The user cranks a small grinding fixture by this grip, held between the fingers. It turns freely on a bush fixed to the rim of a handwheel. Lengths are from the rim's face.
- Bush: steel, 7 mm in diameter, ending at 19.5 mm. Its foot is 11 mm across and 1 mm thick and lies on the rim.
- An M5 cap screw clamps the bush. Its head, 8.5 mm across and 5 mm high, sits on the bush's end and must not catch the fingers.
- The grip must not come off, and must not bind when the screw is tight.
- The wheel's hub stands 8.5 mm above the rim, and its side is 11.5 mm from the grip's axis.
- Someone may push with 20 N against a jam.
- Grinding grit, coolant mist and wet hands.
- 600 a year.

A 12 mm grip, 24 mm long, gives two fingers a hold and stays 11.5 − 6 = 5.5 mm clear of the hub. The outer rim is rounded to 1 mm for the fingers.

The 7.2 mm bore runs on the 7 mm bush with 0.1 mm a side, loose enough to keep turning with some grit in it. Its 18.2 mm length spreads the load: 20 N / (7 × 18.2 mm²) = 0.16 MPa, so plain aluminium on steel will do without a liner.

At the outer end a recess 9.5 mm wide and 5.8 mm deep swallows the screw head. The head is wider than the bore, so it also keeps the grip on. Between the bush's foot and the head there are 18.5 mm for 18.2 mm of grip. This leaves 0.3 mm of float however hard the screw is tightened.

All of it is round, so it is turned from bar in 6061-T6.

The part in CadQuery (millimetres):

```python
"""Handle. z = 0 is its inner end, which runs 1 to 1.3 mm off the rim's face; +z points away from the rim."""

import cadquery as cq

HANDLE_D = 12
HANDLE_L = 24
HANDLE_FILLET = 1
STUD_D = 7
STUD_L = 19.5
STUD_FOOT_L = 1
HANDLE_BORE, HANDLE_RECESS_D, HANDLE_FLOAT = STUD_D + 0.2, 9.5, 0.3
HANDLE_RECESS_L = STUD_FOOT_L + HANDLE_L - STUD_L + HANDLE_FLOAT

handle = (
    cq.Workplane("XY")
    .circle(HANDLE_D / 2)
    .extrude(HANDLE_L)
    .faces(">Z")
    .edges()
    .fillet(HANDLE_FILLET)
    .faces(">Z")
    .workplane(origin=(0, 0, HANDLE_L))
    .cboreHole(HANDLE_BORE, HANDLE_RECESS_D, HANDLE_RECESS_L)
)

result = handle
```
